- Supports a steel rack against its pinion and takes up backlash.
- Heights count from the rack's back. The rack is 20 mm wide and slides 17.5 mm either way at 100 mm/s, greased.
- Tooth force presses it down with 715 N at 10 bar.
- Below: a bed in the housing, 27.2 mm wide, floor 7 mm down, with 4.5 mm corner radii.
- Two screws with 8.5 mm flat points, 32 mm apart along the rack, push up from the floor. They must also keep the part from travelling.
- Fitted endwise, with the first screw's point already standing in the bed.
- A 3.3 mm hole for a setting pin crosses 7 mm above the rack's back and must stay clear.
- Pistons come within 30 mm of the middle on both sides.
- 500 a year, up to 80 °C.

This part slides against steel for life and is reset from outside, so it is a separate block of acetal, milled from plate.

It is a channel 52 mm long, short enough for the pistons. The 20.2 mm slot guides the rack's sides. Its flanks rise 5 mm, just under the setting pin's hole. The floor is 6 mm thick, 1 mm less than the room in the bed, so the shoe can be lowered for assembly and raised as things wear. Chamfers of 3 mm clear the bed's corner radii until the shoe is 0.4 mm below its working height; that is as far as it can be lowered, and enough for assembly.

The screw points sit in 2 mm deep seats, which hold the shoe lengthwise without a pin. One seat is a slot open to the end: the shoe slides in over the first point until the slot stops it, and the second seat then lies over its screw. The two points press with about 7 MPa, the highest load on the plastic.

CAD program (CadQuery, mm):

```python
"""Guide shoe. It slides in over the point of the first backlash screw, until the end of the slot stops it with the second seat over its screw.
Its underside lies on z = 0, and the rack's back on z = 6."""

import cadquery as cq

BED_WIDTH = 27.2
BACKLASH_PITCH = 32
DOG_D = 8.5
RACK_SIZE = 20
SHOE_LENGTH, SHOE_WIDTH, SHOE_FLOOR, SHOE_FLANK, SHOE_CHAMFER = 52, BED_WIDTH - 0.2, 6, 5, 3
SHOE_SLOT, SHOE_LEAD = RACK_SIZE + 0.2, 1
DOG_SEAT_D, DOG_SEAT_DEPTH = DOG_D + 0.1, 2

shoe = (
    cq.Workplane("XY")
    .box(SHOE_LENGTH, SHOE_WIDTH, SHOE_FLOOR + SHOE_FLANK, centered=(True, True, False))
    .faces("<Z")
    .edges("|X")
    .chamfer(SHOE_CHAMFER)
)

# lead-ins
plan = (
    cq.Workplane("XY")
    .rect(SHOE_LENGTH, SHOE_WIDTH)
    .extrude(SHOE_FLOOR + SHOE_FLANK)
    .edges("|Z")
    .chamfer(SHOE_LEAD)
)
shoe = shoe.intersect(plan)

shoe = shoe.cut(
    cq.Workplane("XY").workplane(offset=SHOE_FLOOR).rect(SHOE_LENGTH, SHOE_SLOT).extrude(SHOE_FLANK)
)

# seats for the screws' points
seats = (
    cq.Workplane("XY")
    .pushPoints([(-BACKLASH_PITCH, 0)])
    .slot2D(BACKLASH_PITCH + DOG_SEAT_D, DOG_SEAT_D)
    .extrude(DOG_SEAT_DEPTH)
)
seat = cq.Workplane("XY").center(BACKLASH_PITCH / 2, 0).circle(DOG_SEAT_D / 2).extrude(DOG_SEAT_DEPTH)
shoe = shoe.cut(seats).cut(seat)

result = shoe
```
